1,500 a year of the delivery valve's fixed half, please: the piece that a 3 mm ceramic ball shuts against.

It screws down into the floor of a pump cylinder, in a soft PTFE block. The hole is tapped M8 x 0.75 and ends in a flat step, which is zero. Full thread runs from 1.2 mm above the step to the cylinder's floor at 6.2 mm. The piston can touch that floor, so nothing may stand above it. Under the step the hole narrows to 4.2 mm.

A spring stands there on a floor 3 mm below the step and pushes the ball up. It is 2.8 mm outside with 0.2 mm wire, and it should be about 4.6 mm long with the valve shut. Liquid comes from above at up to 1 bar and pushes the ball down; on the suction stroke the ball must seal. It must not leak round the outside.

Reagents are acids, dilute alkalis and solvents. Users take it out for cleaning with a screwdriver.

The spring's length fixes where the ball rests. At 4.6 mm from its floor, the 3 mm ball has its centre about 2.5 mm above the step. A 45° cone that starts 2.8 mm up, 3.6 mm wide, holds it there. The ball touches at 3 / √2 = 2.1 mm, outside the 1.8 mm bore, so it has a full ring to seal on. A 4.2 mm recess under the cone lets the liquid pass round the open ball.

I turn it from PCTFE. It resists these reagents, apart from slight swelling in some solvents, and is harder than PTFE, so cone and thread keep their shape better.

The lower end is a plain nose, 7 mm across, that presses flat on the step and seals there, so the thread needn't. Overall it is 6 mm tall and stays 0.2 mm under the piston's floor. A slot in the top, 5.5 mm long, 1.5 mm wide and 1.4 mm deep, takes the screwdriver.

CAD program (OpenSCAD, mm):

```openscad
// Outlet seat.

$fn = 96;

SEAT_M = [8, 0.75];
SEAT_H = 6;
SEAT_SLOT = [5.5, 1.5, 1.4];
SEAT_BORE = 1.8;
SEAT_MOUTH = 3.6;
SEAT_CUP = 2.8;
CHAMBER_D = 4.2;
eps = 0.01;

SEAT = [[3.3, 0], [3.5, 0.2], [3.5, 1.3], [SEAT_M[0] / 2, 1.8], [SEAT_M[0] / 2, SEAT_H]];

// The chamber, the 45 degree mouth and the bore, from the bottom up.
SEAT_INSIDE = [
    [CHAMBER_D / 2, 0],
    [CHAMBER_D / 2, SEAT_CUP],
    [SEAT_MOUTH / 2, SEAT_CUP],
    [SEAT_BORE / 2, SEAT_CUP + (SEAT_MOUTH - SEAT_BORE) / 2],
    [SEAT_BORE / 2, SEAT_H]
];

module slot_overall(length, width) {
    hull()
        for (side = [-1, 1])
            translate([side * (length - width) / 2, 0])
                circle(d = width);
}

module seat() {
    difference() {
        rotate_extrude()
            polygon(concat(SEAT, [for (i = [len(SEAT_INSIDE) - 1 : -1 : 0]) SEAT_INSIDE[i]]));
        translate([0, 0, SEAT_H - SEAT_SLOT[2]])
            linear_extrude(SEAT_SLOT[2] + eps)
                slot_overall(SEAT_SLOT[0], SEAT_SLOT[1]);
    }
}

seat();
```
